If a painting robot's control fails, its upper arm must run into rubber buffers at both ends of its swing. This part carries the two buffers on the turret.

- Datum: the shoulder axis; y along the arm's back as it arrives at the rear buffer, z square to it, mm.
- At one end of the swing the arm's flat back lies on z = −58 and must meet a buffer at y = −82. At the other, an ear's face lies on y = 0 and must meet a buffer at z = −76.
- Buffers: 30 diameter, 25 long, M8 x 15 studs, axes 15.5 out from the turret's boss.
- Each blow: 25 kN over a 14 stroke.
- The boss has M8 threads at (−56, −90) and (−71, −93.5), and hardened 10 mm pins, 12 proud, at (−44, −87) and (−93, −95). It ends 10 below the threads.
- 200 a year, in a spray booth.

The rear blow lands between the pins but close to one of them, which takes 25 × 38/49 = 19.4 kN. Over 12 mm of a 10 mm pin that is 162 MPa of bearing pressure, so the plate is quenched and tempered 42CrMo4. It is milled from flat bar and blackened.

It is 31 mm thick, which puts both buffers in its middle plane. Their seats lie one buffer length back from the arm: at z = −83 for the back and y = −25 for the ear. Each has an M8 thread 17 mm deep for the 15 mm stud.

Between the seats the top edge slopes down to z = −72 at y = −58. With the rear buffer fully squeezed, the arm's back has moved 14 × 58/82 = 10 mm there, to −68, and still clears by 4 mm. At y = −25, where the edge is highest, about 2 mm remain.

The weak point is tipping about the boss's lower edge: 25 kN × 15.5/10 over two M8 screws is 19.4 kN each. That is more than grade 8.8 screws can be tightened to, so they must be grade 12.9 to keep the joint closed.

The part in FreeCAD (millimetres):

```python
"""Shoulder stop. y and z are the brief's; the turret's boss lies on x = -61, and -x leads out from it."""

import FreeCAD as App
import Part
from FreeCAD import Vector
import math

SLIDE = 0.01  # added to the holes that slide over the pins
PITCH = {8: 1.25}
CLEAR = {8: 9}
POINT = 0.3  # length of a drill's point, in diameters
BUFFER_LENGTH, BUFFER_M, BUFFER_STUD = 25, 8, 15
BUFFER_X = -76.5  # of both buffers' axes, in the plane of the upper arm
STOP_DOWEL = 10
STOP_FACE = -61
FRONT_BUFFER, REAR_BUFFER = -76, -82
STOP_SCREWS = [(-56, -90), (-71, -93.5)]
STOP_DOWELS = [(-44, -87), (-93, -95)]
LOW_HUB = 58


def rounded(points, radii):
    """A polygon with a corner radius for each point."""
    edges, ends = [], []
    for i, (p, r) in enumerate(zip(points, radii)):
        a = (points[i - 1] - p).normalize()
        b = (points[(i + 1) % len(points)] - p).normalize()
        half = a.getAngle(b) / 2
        start, end = p + a * (r / math.tan(half)), p + b * (r / math.tan(half))
        middle = p + (a + b).normalize() * (r / math.sin(half) - r)
        edges.append(Part.Arc(start, middle, end).toShape())
        ends.append((start, end))
    outline = []
    for i, arc in enumerate(edges):
        outline += [arc, Part.LineSegment(ends[i][1], ends[(i + 1) % len(ends)][0]).toShape()]
    return Part.Face(Part.Wire(outline))


def tapped_hole(at, way, d, depth):
    """A thread's full depth, then the core drill's run-out and point."""
    core = round(20 * (d - PITCH[d])) / 20 / 2
    deep = depth + 2 * PITCH[d]  # to the end of the drill's full diameter: past the thread
    return [
        Part.makeCylinder(d / 2, depth, at, way),
        Part.makeCylinder(core, deep, at, way),
        Part.makeCone(core, 0, 2 * POINT * core, at + way * deep, way),
    ]


STOP_OUT, FRONT_SEAT, REAR_SEAT = 2 * BUFFER_X - STOP_FACE, -BUFFER_LENGTH, -LOW_HUB - BUFFER_LENGTH
STOP_OUTLINE = [(FRONT_SEAT, -65), (-58, -72), (-63, REAR_SEAT), (-102, REAR_SEAT), (-102, -113), (FRONT_SEAT, -96)]
STOP_RADII = [1, 1, 6.1, 1, 1, 1]  # the inner corner is left by the cutter

outline = rounded([Vector(STOP_OUT, y, z) for y, z in STOP_OUTLINE], STOP_RADII)
piece = outline.extrude(Vector(STOP_FACE - STOP_OUT, 0, 0))

# screws and dowels, right through
through = STOP_FACE - STOP_OUT + 2
holes = [Part.makeCylinder(CLEAR[8] / 2, through, Vector(STOP_OUT - 1, y, z), Vector(1, 0, 0)) for y, z in STOP_SCREWS]
holes += [Part.makeCylinder((STOP_DOWEL + SLIDE) / 2, through, Vector(STOP_OUT - 1, y, z), Vector(1, 0, 0)) for y, z in STOP_DOWELS]

# front buffer and rear buffer
deep = BUFFER_STUD + 2
holes += tapped_hole(Vector(BUFFER_X, FRONT_SEAT, FRONT_BUFFER), Vector(0, -1, 0), BUFFER_M, deep)
holes += tapped_hole(Vector(BUFFER_X, REAR_BUFFER, REAR_SEAT), Vector(0, 0, -1), BUFFER_M, deep)

for hole in holes:
    piece = piece.cut(hole)

result = piece.removeSplitter()
Part.show(result)
```
